Inside a vacuum interrupter a thin steel bellows lets the contact stem move. Metal droplets from the arc would burn holes in it. Design the piece that shelters the bellows and joins its upper end to the stem.

Datum is a shoulder on the stem: 38 mm across above it, 32 mm below. The bellows hangs below, round the stem, 54 mm outside and 41 mm inside. The arc burns above.

There is air inside the bellows and vacuum outside, so our piece is part of the vacuum wall. Air pushes it up against the shoulder with about 0.1 x π/4 x (47.5² - 32²) = 100 N.

It travels 11 mm with the stem, through the 78 mm opening of a floating shield. Leave about 10 mm of vacuum to that for the impulse voltage.

Everything is joined in one vacuum brazing. Three poles a breaker, so 3,000 a year.

Shelter and joint can be one drawn cup, upside down over the bellows. I use 1 mm stainless steel 304, which brazes in vacuum and resists the droplets better than the thin bellows.

The floor has a 32 mm hole for the stem and lies against the 38 mm shoulder, so the air's 100 N presses it onto its seat instead of peeling the braze. The bellows is brazed to the floor's underside.

The wall is 58 mm outside, which leaves 1 mm round the bellows so that the folds can move freely. Toward the floating shield's opening there are (78 - 58)/2 = 10 mm, so the cup can't be wider. The skirt hangs 22 mm below the floor and covers the end of the bellows nearest to the arc.

The blank is about 92 mm across, 1.6 times the cup, which one draw can manage with a radius of about 4 mm inside the corner. The bellows needs a flat floor out to its 54 mm, so a second stroke sets that radius down to 1 mm, as modelled. After that the hole is pierced.

The model, in build123d:

```python
"""Bellows cup. The stem's shoulder, the datum, lies at z = 398, and the skirt hangs toward -z."""

from functools import cache
from math import atan2, cos, degrees, radians, sin
from build123d import *

STEM_D = 32
BELLOWS_TOP = 397
SHIELD_T = 1
BELLOWS_CUP_D = 58
WAYS = {"x": (1, 0, 0), "y": (0, 1, 0), "z": (0, 0, 1), "-x": (-1, 0, 0), "-y": (0, -1, 0), "-z": (0, 0, -1)}


def polar(centre, radius, angle):
    return centre[0] + radius * cos(radians(angle)), centre[1] + radius * sin(radians(angle))


def heading(start, end):
    return degrees(atan2(end[1] - start[1], end[0] - start[0]))


def outline(corners):
    """A polygon. A third number rounds its corner."""
    with BuildSketch() as sketch:
        ordered = corners if sum(a[0] * b[1] - a[1] * b[0] for a, b in zip(corners, [*corners[1:], corners[0]])) > 0 else corners[::-1]
        Polygon(*[corner[:2] for corner in ordered], align=None)
        for u, v, *radius in corners:
            if radius and radius[0]:
                fillet(sketch.vertices().sort_by_distance((u, v, 0))[0], radius[0])
    return sketch.sketch


def sheet_faces(path, thickness, radius):
    """Both faces of a bent sheet. The metal lies on the right of the path; radius is the inner one."""
    ways = [heading(a, b) for a, b in zip(path, path[1:])]
    near, far = [path[0]], [polar(path[0], thickness, ways[0] - 90)]
    for corner, before, after in zip(path[1:], ways, ways[1:]):
        turn = (after - before + 180) % 360 - 180
        near.append((*corner, radius + thickness * (turn < 0)))
        far.append((*polar(corner, thickness / cos(radians(turn / 2)), before + turn / 2 - 90), radius + thickness * (turn > 0)))
    return [*near, path[-1]], [*far, polar(path[-1], thickness, ways[-1] - 90)]


def folded(path, thickness, radius=None):
    near, far = sheet_faces(path, thickness, radius or thickness)
    return near + far[::-1]


def turn(axis, profile, mode=Mode.ADD):
    """Revolves corners (radius, place along the axis) about that axis."""
    plane = {"x": Plane.YX, "y": Plane.XY, "z": Plane.XZ}[axis]
    revolve(plane * outline(profile), Axis((0, 0, 0), WAYS[axis]), mode=mode)


@cache
def make_bellows_cup():
    with BuildPart() as cup:
        turn("z", folded([(STEM_D / 2, BELLOWS_TOP + SHIELD_T), (BELLOWS_CUP_D / 2, BELLOWS_TOP + SHIELD_T), (BELLOWS_CUP_D / 2, BELLOWS_TOP - 22)], SHIELD_T))
    return cup.part


result = make_bellows_cup()
```
